This part gives a pool cleaner's float collar and deflector wheel something to turn on. It sits on the cleaner's tube; stations are in mm up the tube axis.

- Tube: 49.5 mm across at 103, 48.6 mm at a shoulder at 147, then 45.2 mm, tapering to 44.5 mm. It ends at 181. A key, 5 by 1.5 mm, ends at 125.
- It stands on a cover at 103. A hand-tightened nut with a 51 mm flange bears on it at 182.5. It must pass the clamping force and not turn.
- Collar: bore 56.6 mm at 106, 55.7 mm at 149, then 52.6 mm. It swings 90° to each side of the key. Two ribs on it, centred on the key side, have outer faces 12.2 mm apart and reach down to 106.3 between radii 30 and 38.
- Wheel hub: bore 49 mm at 152 and 48.4 mm at 182. It turns endlessly.
- A push on the float can put 9.8 N·m on the swing stops.
- Pool water and sand; 30,000 a year.

Both turning parts must stay free while the nut is tight. So this ring takes the clamping force itself, from its foot at 103 to its end at 182.5, and the collar and wheel only run on it. Rigid PVC is stiff enough to stay clamped and stands pool water. It is injection moulded in two plates, with bore and keyway on the core.

The foot is a flange 74 mm across and 3 mm thick. Above it comes a 56 mm journal for the collar, then a 52 mm step, then a thin sleeve for the wheel, 48.4 tapering to 47.8 mm. Both journals leave 0.3 mm a side, so sand washes out.

A half wall, 3 mm thick and 8 mm high, stands on the flange's edge, opposite the key. Its two ends meet the collar's ribs after 90° each way. At radius 35.5, 9.8 N·m makes 275 N, or about 12 MPa on an end 3 by 8 mm.

CAD program (OpenSCAD, mm):

```openscad
// Key ring.

$fn = 180;

PLAY = 0.3;  // under the deflector's hub and over the key; also the lead-in chamfers of the bore
DRAFT = 0.6;
SLOPE = tan(DRAFT);
LEAD = 0.5;  // rounds the top edge of the collar's journal
S_NECK = 103;
S_KEY = 125;
S_SHOULDER = 147;
S_HUB = 152;
S_NUT = 182.5;
BARREL_D = 48.6;
BODY_END_D = 44.5;
SLIP = 0.15;  // a side, in the bores that slide onto the tapered barrel
KEY_W = 5;
KEY_H = 1.5;
KEY_RING_D = 56;
KEY_RING_NECK_D = 52;
KEY_RING_FLANGE_D = 74;
KEY_RING_T = 3;
JOURNAL_D = 47.8;  // the sleeve that the deflector runs on
STACK_PLAY = 1;  // the room over the shoulder of the body
STOP_H = 8;
STOP_RIB_T = 2.2;
STOP_RIB_Y = 5;
EPS = 0.01;

function barrel_r(s) = BARREL_D / 2 + (S_SHOULDER - s) * SLOPE;

function body_end_r(s) = BODY_END_D / 2 + (S_NUT - s) * SLOPE;

function journal_r(s) = JOURNAL_D / 2 + (S_NUT - s) * SLOPE;

// The arc that rounds the corner between a wall rising from foot and a flat top
function rounded(foot, corner, radius, steps = 8) =
    let (
        lean = atan2(foot.x - corner.x, corner.y - foot.y),
        centre = [corner.x + radius * tan(lean) - radius / cos(lean), corner.y - radius]
    )
    [for (i = [0:steps])
        let (a = lean + (90 - lean) * i / steps)
        centre + radius * [cos(a), sin(a)]];

// The groove that takes the key of the body; it narrows upward.
module keyway(bottom, top, side = SLIP) {
    grow = (top - bottom) * SLOPE;
    depth = 2 * (KEY_H + PLAY);
    width = KEY_W + 2 * (grow + side);
    translate([-barrel_r(bottom), 0, bottom])
        linear_extrude(height = top - bottom, scale = [1 - 2 * grow / depth, 1 - 2 * grow / width])
            square([depth, width], center = true);
}

S_RING_TOP = S_SHOULDER + 2;

bore = barrel_r(S_NECK) + SLIP;
outer = KEY_RING_D / 2;
flange = S_NECK + KEY_RING_T;
neck = KEY_RING_NECK_D / 2;
grow = (S_SHOULDER - S_NECK) * SLOPE;
top = S_HUB - PLAY;
step = S_SHOULDER + STACK_PLAY;
rim = KEY_RING_FLANGE_D / 2;

// The ends of this half wall stop the swing of the collar
module stop_wall() {
    intersection() {
        rotate_extrude()
            polygon([
                [rim - KEY_RING_T, flange - EPS],
                [rim - EPS, flange - EPS],
                [rim, flange],
                [rim - 0.15, flange + STOP_H],
                [rim - KEY_RING_T + 0.15, flange + STOP_H],
                [rim - KEY_RING_T, flange]
            ]);
        translate([STOP_RIB_Y + STOP_RIB_T / 2, 0, flange])
            rotate([0, DRAFT, 0])
                translate([0, -rim - 1, -1])
                    cube([rim, 2 * rim + 2, STOP_H + 2]);
    }
}

// The collar turns on its lower step and the deflector on its sleeve, on whose end the nut bears
module sleeve() {
    rotate_extrude()
        polygon(concat(
            [[0, S_NECK], [rim, S_NECK], [rim, flange], [outer, flange]],
            rounded([outer, flange], [outer - grow, S_RING_TOP], LEAD),
            [[neck, S_RING_TOP], [neck, top], [journal_r(top), top]],
            rounded([journal_r(top), top], [JOURNAL_D / 2, S_NUT], 0.2),
            [[0, S_NUT]]
        ));
}

module body_bore() {
    rotate_extrude()
        polygon([
            [0, S_NECK - EPS],
            [bore + PLAY, S_NECK - EPS],
            [bore + PLAY, S_NECK],
            [bore, S_NECK + PLAY],
            [barrel_r(step) + SLIP, step - 1],
            [barrel_r(step) + SLIP - 1, step],
            [body_end_r(step) + SLIP + PLAY, step],
            [body_end_r(step) + SLIP, step + PLAY],
            [body_end_r(S_NUT) + SLIP, S_NUT],
            [body_end_r(S_NUT) + SLIP, S_NUT + EPS],
            [0, S_NUT + EPS]
        ]);
}

difference() {
    union() {
        stop_wall();
        sleeve();
    }
    body_bore();
    keyway(S_NECK - EPS, S_KEY + 1);
}
```
